Three small lamps inside a watertight housing show a pool cleaner's battery level. Their light has to reach the outer panel, and the housing must stay sealed.

Heights are from the housing's outer face, positive outward:
- housing wall: 2.5 mm thick, PC-ABS, with a round-ended hole 25.3 × 6.3 mm;
- circuit board: face at −11.4 mm, three lamps in a row at 7.7 mm pitch, less than 3 mm tall;
- outer panel: from +3.1 to +5.6 mm, with an opening 25.7 × 6.7 mm at its inner face, widening outward.

The three lamps should read as separate bars. Water stands between housing and panel, at up to 2 m depth. The joint to the housing must be permanent. Sixty thousand are needed each year.

Clear polycarbonate passes the light and can be welded to the PC-ABS housing, which gives a permanent seal without a gasket.

The plug is 25 × 6 mm and drops through the hole from outside. A flange 1.6 mm wider all round and 1.5 mm thick lies on the housing's outer face. It gives the weld its area, and water pressure pushes it onto its seat: 20 kPa over the flange is only about 5 N.

Outward, the plug ends at +4.6 mm, inside the panel's opening and 1 mm below its face, where it is less easily scratched. Inward it reaches −8.4 mm, 3 mm above the board, so it clears the lamps.

Three wells, 6.1 × 3.4 mm at 7.7 mm pitch, open toward the lamps and end 1.6 mm below the outer tip. Each leads one lamp's light outward. The walls between them are clear, so some light will spill across; samples must show whether the bars still read apart. The wells also avoid a thick block that would sink as it cools.

The part in CadQuery (millimetres):

```python
"""Gauge window. +Z points outward and Z = 0 is the outer panel's face; the housing's outer face, from which the brief counts heights, lies at Z = -5.6 (TUB_FLOOR)."""

import math
import cadquery as cq

DRAFT = 1.0
GAUGE_WINDOW = (25, 6)
GAUGE_PITCH = 7.7
TUB_FLOOR = -5.6
BOARD_Z = -17


def slope(degrees):
    return math.tan(math.radians(degrees))


def outline(w, h, r, inset=0, z=0):
    """A rounded rectangle at height z, moved inward by inset."""
    sketch = cq.Sketch().rect(w - 2 * inset, h - 2 * inset).vertices().fillet(r - inset)
    return sketch.moved(cq.Location((0, 0, z)))


def prism(w, h, r, z0, z1, draft=DRAFT, inset=0):
    """The outline at z0, drawn to z1 and narrowing by the draft."""
    return (
        cq.Workplane("XY")
        .placeSketch(
            outline(w, h, r, inset, z0),
            outline(w, h, r, inset + abs(z1 - z0) * slope(draft), z1),
        )
        .loft(ruled=True)
    )


size = GAUGE_WINDOW
cells = 3

shape, end = (*size, size[1] / 2 - 0.1), BOARD_Z + 3
window = (
    prism(*shape, TUB_FLOOR, TUB_FLOOR + 1.5, inset=-1.6)
    .union(prism(*shape, TUB_FLOOR, -1))
    .union(prism(*shape, TUB_FLOOR, end))
)

cell = prism(GAUGE_PITCH - 1.6, size[1] - 2.6, 1.2, end - 1, -2.6)
for k in range(cells):
    window = window.cut(cell.translate(((k - (cells - 1) / 2) * GAUGE_PITCH, 0, 0)))

result = window
```
